- First gear of a pool robot's track drive, on the gear motor's shaft.
- Mates with a 36-tooth gear of glass-filled polypropylene, module 1.5, 20 degrees, 40.5 mm away. Its teeth are 12 mm wide and carry 0.7 degrees of mould draft, thickest at the inner end.
- Datum: that inner end, outward positive.
- Shaft: 8 mm round, ending at 9.5 mm, tapped M3. A 3 × 16 mm cross pin goes through it at 2 mm.
- Screw heads of the motor lie 1.1 mm inward of the datum; outward there is room to 16 mm.
- 0.9 N m at 200 rpm, reversing; twice that in a jam.
- Runs in pool water. It must come off so that the shaft seal can be changed.
- 20,000 a year.

Centre distance and module leave no choice of teeth: 2 × 40.5 / 1.5 − 36 = 18.

The mating gear's draft matters more. Two moulded gears drafted the same way would touch only at one end. I draft this pinion the other way, thin at the inner end, so the flanks bear over all 12 mm. A jam then gives 133 N and about 24 MPa at the tooth root, well within acetal's strength.

A press fit of plastic on an 8 mm shaft would creep. The cross pin drives instead, in a slot across the inner face. In a jam it presses with 1.8 N m / 12 mm = 150 N on some 10 mm² each side, or 15 MPa. The slot also shuts the pin in.

An M3 screw in the shaft's end holds the pinion axially. Outside, a ring-shaped recess thins the body to even walls but leaves full material behind the slot.

CAD program (CadQuery, mm):

```python
"""Motor pinion."""

import cadquery as cq
import math

WALL = 2.5
DRAFT = 0.7  # degrees, on hidden walls
SLOPE = math.tan(math.radians(DRAFT))
MODULE = 1.5
PINION_TEETH = 18
BACKLASH = 0.3
GEAR_X = 95
GEAR_W = 12
GEAR_MOTOR_X = 81
GEAR_MOTOR_SHAFT = 23.5
MOTOR_SHAFT_D, CROSS_PIN_D, CROSS_PIN_L, CROSS_PIN_AT = 8, 3, 16, 2


def turned(*profile):
    return cq.Workplane("XZ").polyline(profile).close().revolve(360, (0, 0, 0), (0, 1, 0))


def post(d, root, tip, slope=SLOPE):
    """A round post or core pin along z, d across at its tip and wider at its root."""
    return turned((0, root), (d / 2 + slope * abs(tip - root), root), (d / 2, tip), (0, tip))


def pin(d, z0, z1):
    return post(d, z0, z1, 0)


def slab(w, l, root, tip):
    """A block up along z, w by l at its root and narrower at its tip."""
    return cq.Workplane("XY", origin=(0, 0, root)).rect(w, l).extrude(tip - root, taper=DRAFT)


def teeth(count, root, tip):
    """Involute teeth of 20 degrees with a tooth on +x, drafted from z = root to z = tip."""
    pitch = MODULE * count / 2
    base = pitch * math.cos(math.radians(20))
    low, high = pitch - 1.25 * MODULE, pitch + MODULE
    lean = SLOPE * abs(tip - root) / 2

    def involute(r):
        return math.sqrt(max((r / base) ** 2 - 1, 0)) - math.acos(min(base / r, 1))

    def outline(z, grow):
        thick = math.pi * MODULE / 2 - BACKLASH / 2 + 2 * (grow - lean / 2)

        def spot(k, r, hand):
            angle = 2 * math.pi * k / count + hand * (thick / 2 / pitch + involute(pitch) - involute(r))
            return (r + grow) * math.cos(angle), (r + grow) * math.sin(angle)

        wire = cq.Workplane("XY", origin=(0, 0, z)).moveTo(*spot(0, low, -1))
        for k in range(count):
            wire = (
                wire.threePointArc(spot(k, pitch, -1), spot(k, high, -1))
                .lineTo(*spot(k, high, 1))
                .threePointArc(spot(k, pitch, 1), spot(k, low, 1))
            )
            if k < count - 1:
                wire = wire.lineTo(*spot(k + 1, low, -1))
        return wire.close().val()

    return cq.Workplane(obj=cq.Solid.makeLoft([outline(root, lean), outline(tip, -lean)], True))


def lead_in(d, z, way):
    """The chamfer at the mouth of a hole that opens at z toward +z (way 1) or -z (way -1)."""
    return turned((0, z + way * 0.1), (d / 2 + 0.6, z + way * 0.1), (d / 2 - 0.9, z - way * 1.4), (0, z - way * 1.4))


MOTOR_SEAT = GEAR_MOTOR_X + GEAR_MOTOR_SHAFT - GEAR_X
PIN_SLOT = CROSS_PIN_AT + CROSS_PIN_D / 2 + 0.3


def make_motor_pinion():
    """Its teeth are drafted against those of the shaft gear, so the flanks bear over their width. A cross pin drives it, at 15 MPa in a jam.."""
    recess = turned((6.7, 3), (9, 3), (9.2, GEAR_W + 1), (6.55, GEAR_W + 1)).cut(
        slab(30, CROSS_PIN_D + 4.4, 0, PIN_SLOT + WALL)
    )
    return (
        teeth(PINION_TEETH, GEAR_W, 0)
        .cut(recess)
        .cut(post(MOTOR_SHAFT_D + 0.05, -1, MOTOR_SEAT, 0.8 * SLOPE))
        .cut(pin(3.4, 0, GEAR_W + 1))
        .cut(lead_in(MOTOR_SHAFT_D + 0.15, 0, -1))
        .cut(slab(CROSS_PIN_L + 0.8, CROSS_PIN_D + 0.15, -1, PIN_SLOT))
    )


result = make_motor_pinion()
```
